Six rectifiers in a row deliver 50 A each at up to 57 V DC. This part collects their negative outputs and hands 300 A to one vertical conductor.

Positions are from mid-shelf, along the line of the terminals:

- Connector terminals, M5 threads: -231.25, -144.75, -58.25, 28.25, 114.75 and 201.25 mm.
- Vertical conductor: 50 mm wide, centred at -110 mm, with two 8 mm holes 24 mm apart on the terminal line.
- The positive collector's upper edge runs 15.5 mm below the terminal line. Keep 5 mm between the two.
- Cooling air leaves openings 2 to 25 mm above the terminal line, just in front of this part. Obstruct it as little as the current allows.
- Indoors, continuous duty, room at up to 40 °C.
- 4,000 a year.

The gap to the positive collector sets the height. Half of 21 mm below the terminal line leaves exactly 5 mm, and the same above it covers less than half of the air openings' height.

The conductor joins between the second and third rectifiers, so four feed it from one side and two from the other. No section carries more than 200 A. In 6 mm copper, the section through a 6 mm hole is 15 x 6 = 90 mm², which gives 2.2 A/mm².

All eight holes are 6 mm. Six give the M5 terminal screws 0.5 mm a side; the two at the conductor take pressed-in M6 studs. The bar ends 12 mm beyond its outer holes, 456.5 mm long in all.

It is laser cut from plate and tinned, then insulated with epoxy powder because its neighbour is so close. The laps are masked so that metal meets metal.

The model, in CadQuery:

```python
"""Negative shelf bar."""

import cadquery as cq

BAY_PITCH = 86.5
BAYS = [(i - 2.5) * BAY_PITCH for i in range(6)]
SOCKET_X = {"negative": -15, "positive": -24}
SHELF_BAR_H, SHELF_BARS = 21, {"negative": (-110, 35), "positive": (71, 9)}  # the riser's x, the bar's height
T_BAR = 6
PAIR = (-12, 12)

pole = "negative"

x0 = BAYS[0] + SOCKET_X[pole] - 12
x1 = BAYS[-1] + SOCKET_X[pole] + 12
riser_bolts = [(SHELF_BARS[pole][0] + d, 0) for d in PAIR]
sockets = [(x + SOCKET_X[pole], 0) for x in BAYS]

result = (
    cq.Workplane("XY")
    .center((x0 + x1) / 2, 0)
    .rect(x1 - x0, SHELF_BAR_H)
    .extrude(T_BAR)
    .cut(
        cq.Workplane("XY")
        .pushPoints(riser_bolts + sockets)
        .circle(6 / 2)
        .extrude(T_BAR)
    )
)
```
